On a drone's camera mount, the right arm of a U-shaped yoke carries the camera's pivot bearing and its signal lead. Both need a cover. Sizes are from the pivot axis and the arm's flat outer face.

- The arm is 15.6 mm high, ends 18.8 mm behind the axis, and has a round front end of 9.2 mm radius about it.
- The lead, a round bundle 2 mm thick, comes out of a slot 11.5 mm behind the axis. It runs forward in a groove 0.6 mm deep and turns inward into a hollow pivot with a 3 mm bore, whose rim stands 0.1 mm proud of the face. It twists there as the camera tilts, and must not be pinched or chafed.
- Two holes of 1.12 mm stand 16.5 mm behind the axis, 4.5 mm above and below it.
- The cover carries no load but touch, and should be light, since a small motor swings it.
- 100,000 a year.

The lead decides the depth. Along the arm it needs 2 mm, of which the groove gives 0.6. The cap stands 2.8 mm high with a 1.2 mm wall, so 1.6 mm is free inside and 2.2 with the groove.

At the pivot the lead turns through a right angle and needs more. There a round boss, 9 mm across, lifts the outside to 4.8 mm and leaves 3.5 mm over the pivot's rim. Its inner mouth is rounded by 1.2 mm, so the twisting lead meets no edge.

The outline follows the arm, and the outer rim is chamfered. Two posts end in pins, 0.99 mm thick at the arm's face and 0.96 mm at the tip, that enter the arm's holes and place the cap while its glue sets. Screws would add mass, and nothing behind the cap needs adjusting.

PC-ABS is light and tough, and bonds well. Everything draws along the pivot axis, so a two-plate mould without slides is enough.

CAD program (FreeCAD, mm):

```python
"""Side cap. Right side: covers the bearing and the camera's lead. The pivot axis is the y axis, x points forward, and the arm's outer face lies at y = -14.2; the cap stands out from it toward -y."""

import math
import FreeCAD as App
import Part
from FreeCAD import Vector

DRAFT = 1.0
SLIGHT = 0.6  # draft of the posts and their pins
BOARD_SCREW = (1.4, 4, 2.7, 1.16)
YOKE_BACK, YOKE_HALF, YOKE_R = -18.8, 17, 9.2
YOKE_ARM = (11.6, 14.2)
YOKE_HIGH = 7.8
CAP_Y = 19
CAP_BOSS_D = 9
CAP_WALL = 1.2
CAP_SCREW = (-16.5, 4.5)


def lean(height, draft=DRAFT):
    return abs(height) * math.tan(math.radians(draft))


def post_y(at, d, y0, y1, draft):
    """A round boss or hole at (x, z), d across at y0, that narrows by the draft toward y1."""
    return Part.makeCone(d / 2, d / 2 - lean(y1 - y0, draft), abs(y1 - y0), Vector(at[0], y0, at[1]), Vector(0, y1 - y0, 0))


def yoke_side(y0, y1, inset, draft):
    """An arm of the yoke, seen from the side, with its round end; it narrows from y0 down to y1."""
    end = inset + lean(y1 - y0, draft)
    block = Part.makeWedge(
        YOKE_BACK + end, y1, -YOKE_HIGH + end, -YOKE_HIGH + inset, YOKE_BACK + inset,
        -end, y0, YOKE_HIGH - end, YOKE_HIGH - inset, -inset)
    return block.fuse(post_y((0, 0), 2 * (YOKE_R - inset), y0, y1, draft)).removeSplitter()


outer = -YOKE_ARM[1]
cap = yoke_side(outer, 0.5 - YOKE_HALF, 0, DRAFT)
cap = cap.fuse([
    yoke_side(0.5 - YOKE_HALF, -YOKE_HALF, lean(YOKE_HALF - 0.5 + outer), 45),
    post_y((0, 0), CAP_BOSS_D, -YOKE_HALF, 0.4 - CAP_Y, DRAFT),
    post_y((0, 0), CAP_BOSS_D - 0.06, 0.4 - CAP_Y, -CAP_Y, 45),
]).removeSplitter()

cap = cap.cut(yoke_side(outer + 0.1, CAP_WALL - YOKE_HALF, CAP_WALL, DRAFT))
cap = cap.cut(post_y((0, 0), CAP_BOSS_D - 2 * CAP_WALL, outer, CAP_WALL - CAP_Y, DRAFT)).removeSplitter()

# the boss's mouth, where the lead turns into the trunnion
mouth = [e for e in cap.Edges
         if isinstance(e.Curve, Part.Circle)
         and e.Curve.Radius < CAP_BOSS_D / 2
         and abs(e.CenterOfMass.y - (CAP_WALL - YOKE_HALF)) < 1e-4]
cap = cap.makeFillet(CAP_WALL, mouth)

# pegs
pegs = [post_y((CAP_SCREW[0], way * CAP_SCREW[1]), d, 0.5 - YOKE_HALF, end, SLIGHT)
        for way in (1, -1)
        for d, end in ((2.8, outer), (0.8 * BOARD_SCREW[0] - 0.08, outer + 1.6))]
cap = cap.fuse(pegs).removeSplitter()

result = cap
Part.show(result)
```
